A thin split plastic band, 148 mm across when fitted, lies over the gap between two links of a robot arm. It needs an outer cover that keeps it closed and sheds dust and splashes. The datum is the fixed link's face.

- The groove runs from a shoulder at −13.7 mm to one at +3.8 mm.
- The gap lies from 0 to +1 mm. It must stay covered wherever the cover drifts in the groove.
- The link beyond may turn at 120°/s. The cover stays with the band.
- The links beside the groove are 149 to 150 mm across. The cover is fitted over them by hand and may have no split.
- It is in plain view and gets touched.
- 4,500 a year.

To pass a larger link and then hold a band shut, the cover has to stretch, so it is a closed ring of NBR. Compression moulding gives it without a joint.

The bore is moulded at 147.1 mm. On the 148 mm band it is stretched by 0.6 %, enough to stay put and keep the split closed.

The width follows from drift. Pushed against the far shoulder at −13.7 mm, the ring must still reach past +1 mm, which takes 14.7 mm. I make it 15.2 mm, so it ends at +1.5 mm there. In the 17.5 mm groove that leaves 2.3 mm of play, and it doesn't jam between a fixed and a turning shoulder.

It is 1.4 mm thick and stands less than 1 mm proud of the links beside it. The outer edges have 0.3 mm chamfers, so that fingers and cloths don't lift them.

The model, in OpenSCAD:

```openscad
// Large cover ring. z = 0 is its end on the fixed link, not that link's face; z runs toward the link beyond.

$fn = 360;

JOINT_GAP = 1;
NECK_STEP = 1.5;
BAND_T = 0.5;
RING_T = 1.4;
RING_STRETCH = 0.45;

d = 150;
neck = 13.7;
neck_r = d / 2 - NECK_STEP;
ring_w = neck + JOINT_GAP + 0.5;  // covers the gap wherever it lies in its groove
chamfer = 0.3;

module cover_ring_outline() {
    r = neck_r + BAND_T - RING_STRETCH;  // as moulded; it is stretched over the band
    polygon([
        [r, 0],
        [r + RING_T - chamfer, 0],
        [r + RING_T, chamfer],
        [r + RING_T, ring_w - chamfer],
        [r + RING_T - chamfer, ring_w],
        [r, ring_w]
    ]);
}

module cover_ring() {
    rotate_extrude() cover_ring_outline();
}

cover_ring();
```
